This part is the coloured nose and roof of a mini quadcopter, and it holds the video board and camera. Coordinates in mm: floor z = 0, centre between rotors, nose to −y.

The body's upper half overlaps its edge as far back as y 11 and presses it down. Ribs on the lower half support it at z 28.55, at y −3.75, −1.25 and 1.25, from x ±7.9 outward; a stop stands at y 3.2. Screw bosses at (±10, ±6.9) have flats at x ±8.8, which it must pass.

The video board is 15.2 wide and 0.8 ±10 % thick, underside z 29.4, front shoulders at y −12.5; ahead of them it is 13 wide, to y −15. It slides in from behind and must not rattle. With its camera it weighs 1.7 g, so a hard landing makes it pull with 1 N. Foam squeezed under it at (5.4, 5.3) pushes it up, and two ribs in the body's upper half stand at y 11.8, 0.5 behind its rear edge.

The camera bezel has a 10.3 square spigot with 2 mm corners, centred at (0, −21.9, 26) and looking 6° down. Make 100,000 a year.

The board slides in along the body, so I draw the mould the same way. The grooves are then open at the rear and need no side cores. The part is injection moulded in ABS, which also glues well to the bezel, with 1 mm walls.

Draft of 0.55° makes each groove taper, from 0.90 mm high at the blind end to 1.04 just before its flared mouth. The thickest board, 0.88, goes in. A short crush rib at the blind end narrows the gap to 0.72, so even the thinnest board has no play there, and the push is hard only over the last few millimetres. The rib doesn't grip that board, though: the foam takes up the play that the taper leaves at its tail, and the upper half's ribs stop it within 0.5 mm when a landing pulls it back.

The sides are flat at about 8.6 mm from the centre to pass the screw bosses. A lug on each rail reaches out to 9.3 mm over the supporting ribs, and the rail's end meets the stop. The nose is cut flat at 6°, with a 10.5 mm square hole that gives the spigot 0.1 mm of play on each side.

The model, in CadQuery:

```python
"""Canopy."""

import math
import cadquery as cq

SPLIT = 25.2  # seam of the two shells
WALL = 1
GAP = 0.15  # between the closed shells and the canopy or the motors
LONG_DRAFT = 0.55  # along the canopy's sides and rails, degrees
LEAN = 1.5  # by so much the flat sides lean in toward the top, degrees
HULL = [(-21, 9, 35.1, 16.9, 2.2, 2.3), (-19.8, 9.6, 35.7, 16.2, 2.25, 2.35), (-17, 10.3, 36.4, 15.2, 2.35, 2.45), (-13, 10.65, 36.8, 14.4, 2.35, 2.55), (-5, 10.76, 37.1, 14.2, 2.3, 2.55),
        (3, 10.86, 37.45, 14.2, 2.25, 2.55), (11, 10.95, 37.7, 14.2, 2.2, 2.55), (15, 10.75, 37.2, 14.4, 2.2, 2.65), (18, 10.2, 36, 15.5, 2.2, 2.6),
        (21, 8, 33.7, 17.9, 2.2, 2.5), (22.4, 6, 31.7, 19.6, 2.3, 2.6), (23.2, 3.7, 29.4, 21.2, 2.4, 2.8)]
NOSE = [(-22.9, 6.2, 33, 19.8, 2, 2), (-21.9, 7.4, 33.8, 18.8, 2, 2.05), (-21, 8.1, 34.3, 18.1, 2.1, 2.2)]  # the canopy ahead of the shells
CHEEK_Y = -19.3  # front edge of the shells
RAIL_END, RAIL_Z = 3.2, 28.55  # rear end and underside of the canopy's two rails
CANOPY_EDGE = [(11.6, 32.1), (RAIL_END, 32), (RAIL_END, RAIL_Z), (-15.8, RAIL_Z - 0.2), (-16.4, SPLIT), (-16.4, 14)]  # its edge under the rim
CANOPY_SIDE = 8.6  # half width over its flat sides, which pass the screw bosses
LEDGE_X, LIP_X = 6.7, 7.1  # inner faces of a rail, under and over the video board
LUG = [(-4.9, 9.3), (-4.3, 9.1)]  # on each rail, pinched between the shells: its front and its side, at the foot and at the top
FIT = 0.1  # play on each side at moulded seats
LENS_TILT = 6
LENS = cq.Plane(origin=(0, -21.9, 26), xDir=(1, 0, 0), normal=(0, -math.cos(math.radians(LENS_TILT)), -math.sin(math.radians(LENS_TILT))))
SPIGOT = 10.3
SPIGOT_R = 2
BOARD_T = 0.8
VIDEO_Z = 29.4
VIDEO_TOP = VIDEO_Z + BOARD_T
VIDEO_HALF = 7.6
VIDEO_FRONT = -12.5
VIDEO_GRIP = 0.08  # the rails' grooves clear the thickest board; a crush rib at the blind end of each stands so much into a board of 0.8
VIDEO_RIB = (VIDEO_HALF - 0.2, 2.5, 1)  # that rib: its place, length and lead-in


def slope(degrees):
    return math.tan(math.radians(degrees))


def even(rows, count):
    """Rows at even steps, on curves that pass through the given ones and never overshoot them."""
    steps = [math.hypot(b[0] - a[0], max(abs(v - u) for u, v in zip(a[1:4], b[1:4]))) for a, b in zip(rows, rows[1:])]
    rates = [[(v - u) / h for u, v in zip(a, b)] for a, b, h in zip(rows, rows[1:], steps)]
    slopes = [rates[0], *([2 * p * q / (p + q) if p * q > 0 else 0 for p, q in zip(a, b)] for a, b in zip(rates, rates[1:])), rates[-1]]
    out = []
    for i in range(count):
        s, k = i * sum(steps) / (count - 1), 0
        while k < len(steps) - 1 and s > steps[k]:
            s, k = s - steps[k], k + 1
        t, h = s / steps[k], steps[k]
        out.append(tuple((1 + 2 * t) * (1 - t) ** 2 * a + t * (1 - t) ** 2 * h * p + t * t * (3 - 2 * t) * b + t * t * (t - 1) * h * q
                         for a, b, p, q in zip(rows[k], rows[k + 1], slopes[k], slopes[k + 1])))
    return out


def inset(rows, wall):
    """The rows of a body that lies one wall inside the given one."""
    rows, out = even(rows, 360), []
    for r in rows:
        near = [(q, math.sqrt(wall ** 2 - (q[0] - r[0]) ** 2)) for q in rows if abs(q[0] - r[0]) < wall]
        out.append((r[0], min(q[1] - w for q, w in near), min(q[2] - w for q, w in near), max(q[3] + w for q, w in near), *r[4:]))
    return out


def arch(y, half, high, full):
    """Half a superellipse across the body at y, up or down from the seam."""
    turns = [k * math.pi / 400 for k in range(401)]
    rise = [abs(math.sin(t)) ** (2 / full) if 0 < k < 400 else 0 for k, t in enumerate(turns)]
    fine = [cq.Vector(half * math.copysign(abs(math.cos(t)) ** (2 / full), math.cos(t)), y, SPLIT + high * r) for t, r in zip(turns, rise)]
    run = [0]
    for a, b in zip(fine, fine[1:]):
        run.append(run[-1] + (b - a).Length)
    points, i = [fine[0]], 0
    for k in range(1, 14):
        s = run[-1] * k / 14
        while run[i + 1] <= s:
            i += 1
        points.append(fine[i] + (fine[i + 1] - fine[i]) * ((s - run[i]) / (run[i + 1] - run[i])))
    points.append(fine[-1])
    ways = [cq.Vector(0, 0, way * high).normalized() * (run[-1] / 14) for way in (1, -1)]
    return cq.Edge.makeSpline(points, tangents=ways, parameters=list(range(15)), scale=False)


def whole_body(rows, count):
    return cq.Solid.makeLoft([cq.Wire.assembleEdges([arch(r[0], r[1], r[i] - SPLIT, r[i + 2]) for i in (2, 3)]) for r in even(rows, count)])


def both_sides(solid):
    return cq.Compound.makeCompound([solid, solid.mirror("YZ")])


def prism(*sections):
    """A straight-sided body through outlines that are given by their corners."""
    return cq.Solid.makeLoft([cq.Wire.makePolygon([cq.Vector(*c) for c in corners], close=True) for corners in sections], True)


def opening(y):
    """How far the faces along the canopy have opened at y, by their draft."""
    return (y - VIDEO_FRONT) * slope(LONG_DRAFT)


def outside(half_width):
    """All that lies beyond a flat side of the canopy."""
    lean = slope(LEAN)
    return both_sides(prism(*([(half_width + opening(y) + (RAIL_Z - z) * lean, y, z) for z in (15, 38)] + [(12, y, 38), (12, y, 15)] for y in (-24, 16))))


def ahead(offset=0):
    """All that lies in front of the lens plane."""
    return cq.Workplane(LENS).workplane(offset=offset).rect(80, 80).extrude(30)


def canopy_rows():
    return NOSE + [r for r in inset(HULL, WALL + GAP)[::8] if CHEEK_Y - 0.6 < r[0] < CANOPY_EDGE[0][0] + 3]


def canopy_trim():
    """All that lies under and behind the canopy's edge."""
    rear, high = CANOPY_EDGE[0][0], 60
    return (
        cq.Workplane("YZ")
        .polyline([*CANOPY_EDGE[:-1], (CANOPY_EDGE[-1][0], -10), (high, -10), (high, high), (rear, high)])
        .close()
        .extrude(high, both=True)
    )


def canopy_skin():
    lug = prism(*([(8, front, z), (x, front, z), (x + 0.08, RAIL_END + 0.5, z + 0.08), (8, RAIL_END + 0.5, z + 0.08)] for (front, x), z in zip(LUG, (RAIL_Z - 0.2, VIDEO_Z))))
    return (
        cq.Workplane(obj=whole_body(canopy_rows(), 24))
        .cut(ahead())
        .cut(outside(CANOPY_SIDE))
        .union(both_sides(lug))
    )


def canopy_room():
    rail = prism(*([(LEDGE_X + opening(y), y, RAIL_Z - 0.25 + opening(y)), (12, y, RAIL_Z - 0.25 + opening(y)), (12, y, 34), (LIP_X + opening(y), y, 34), (LIP_X + opening(y), y, VIDEO_Z), (LEDGE_X + opening(y), y, VIDEO_Z)]
                   for y in (-22, RAIL_END)))
    groove = [(y, VIDEO_HALF + 0.05 + opening(y) + flare / 2, VIDEO_Z - flare, VIDEO_TOP + FIT + opening(y) + flare) for y, flare in ((VIDEO_FRONT, 0), (RAIL_END - 0.8, 0), (RAIL_END, 0.25))]
    x, length, lead_in = VIDEO_RIB
    crest = [(y, VIDEO_TOP - VIDEO_GRIP + opening(y) + rise) for y, rise in ((VIDEO_FRONT - 0.1, 0), (VIDEO_FRONT + length, 0), (VIDEO_FRONT + length + lead_in, 0.25))]
    rib = prism(*([(x - 0.02, y, z), (x + 0.02, y, z), (x + 0.17, y, z + 0.3), (x - 0.17, y, z + 0.3)] for y, z in crest))
    spigot = cq.Sketch().rect(SPIGOT + 2 * FIT, SPIGOT + 2 * FIT).vertices().fillet(SPIGOT_R)
    return (
        cq.Workplane(obj=whole_body(inset(canopy_rows(), WALL)[10::10], 24))
        .cut(ahead(-WALL))
        .cut(outside(CANOPY_SIDE - WALL))
        .cut(both_sides(rail))
        .union(prism(*([(-half, y, low), (half, y, low), (half, y, high), (-half, y, high)] for y, half, low, high in groove)))  # the video board slides in from behind
        .cut(both_sides(rib))  # crush ribs hold it down on the ledges
        .union(cq.Workplane(LENS).placeSketch(spigot).extrude(-2))  # square hole for the bezel's spigot
    )


result = canopy_skin().cut(canopy_trim()).cut(canopy_room())
```
